- Job: hold the lower end of a fixed steel pin in a plastic plate, and be the surface on which the lowest gear on that pin turns.
- Datum: the top of the plate's boss, on the pin's axis. The boss is 4.6 mm across, of glass-filled nylon, and can be bored to suit.
- A motor's steel face closes the hole 1.3 mm below the datum; the pin stands on it.
- Pin: 1.49 mm, hardened. It must stand without noticeable tilt.
- Gear: hardened steel, underside 0.3 mm above the datum, teeth 4.1 mm across the tips, up to about 940 rpm, greased.
- Load: up to 50 N sideways from the pin when the servo stalls.
- Quantity: 20,000 a year.

Pressed straight into the nylon, the pin would bear on 1.49 x 1.3 mm, or 26 MPa at 50 N, and the steel gear would grind on glass-filled plastic. A bush with a 3.2 mm shank, 1.2 mm long, halves that to 13 MPa and still leaves 0.7 mm of boss around it.

Free-cutting brass turns quickly from bar and runs well against greased steel. The boss is bored to 3.18 mm, so the shank presses in by 0.02 mm; a 0.15 mm chamfer starts it. It ends 0.1 mm above the motor, so the flange seats first.

The flange is 0.3 mm thick, which sets the gear's height, and 4 mm across, nearly as wide as the teeth that turn on it. The bore is 1.5 mm right through, 0.01 mm over the pin, and guides it over the full 1.5 mm.

The part in build123d (millimetres):

```python
"""Short bush."""

from build123d import *

AXLE_SEAT_D = 1.5
BUSH_D = 3.2
BUSH_FLANGE_D = 4
BUSH_FLANGE = 0.3
SHORT_BUSH = 1.2
MIN = (Align.CENTER, Align.CENTER, Align.MIN)
MAX = (Align.CENTER, Align.CENTER, Align.MAX)
length = SHORT_BUSH

with BuildPart() as sleeve:
    Cylinder(BUSH_D / 2, length, align=MAX)
    chamfer(sleeve.edges().group_by(Axis.Z)[0], 0.15)
    Cylinder(BUSH_FLANGE_D / 2, BUSH_FLANGE, align=MIN)
    Hole(AXLE_SEAT_D / 2)

result = sleeve.part
```
